- A bearing for the pivot of a drone's folding leg, one from each side of the leg.
- The leg's lug is aluminium, 31 mm wide, with a 10 mm bore right through. It swings in an aluminium fork 34 mm wide inside.
- The pivot is a steel shoulder screw, 7.96 mm in diameter.
- Motion: 66° each way, a few times an hour, slowly.
- Load: up to 9 kN for an instant in a hard landing; 2.7 kN when parked with a full load.
- Dust, grass and rain; nobody will oil it on location.
- 40 are needed a year.

Slow, rare movement under a high momentary load suits a plain bearing. I turn it from phosphor bronze, which runs on steel with little care. Over about 8.7 mm of bore, 9 kN on an 8 mm shaft is 130 MPa, acceptable for an instant.

The flange keeps the aluminium lug from rubbing on the aluminium fork. Lug and fork leave 1.5 mm a side. A 1.4 mm flange uses nearly all of it and leaves 0.2 mm of play in all. It is 15 mm across.

The body is 10.05 mm for a press fit in the 10 mm bore, and 8 mm long, so two bushes leave a gap between them in the lug. Pressing closes the bore by about 0.03 mm. I therefore bore it to 8.08 mm, to end near 8.05 mm and run with 0.09 mm of clearance. A slim taper at the body's end starts it straight. Seat and bore are cut in one chucking, so they share an axis.

The model, in build123d:

```python
"""Pivot bush."""

from build123d import *

LEAD_IN = 0.4
PIVOT_D, BUSH_D, BUSH_L, BUSH_FLANGE, BUSH_PRESS = 8, 10, 8, 1.4, 0.05
BUSH_BORE = PIVOT_D + 0.08  # it closes by 0.03 as the bush is pressed in


def outline(points, radius=0):
    """A flat face through the points, with rounded corners."""
    face = Face(Wire.make_polygon([tuple(point) for point in points]))
    face = face.fillet_2d(radius, face.vertices()) if radius else face
    return face if face.normal_at().Z > 0 else -face


def spin(points):
    """Revolves (radius, z) points about z."""
    revolve(Plane.XZ * outline(points), Axis.Z)


bore, r, flange = BUSH_BORE / 2, (BUSH_D + BUSH_PRESS) / 2, 7.5
with BuildPart() as p:
    spin([(bore, BUSH_FLANGE - LEAD_IN), (bore + LEAD_IN, BUSH_FLANGE), (flange - 0.6, BUSH_FLANGE), (flange, BUSH_FLANGE - 0.6), (flange, 0), (r, 0),
          (r, 0.8 - BUSH_L), (r - 0.3, -BUSH_L), (bore + 0.3, -BUSH_L), (bore, 0.3 - BUSH_L)])

result = p.part
```
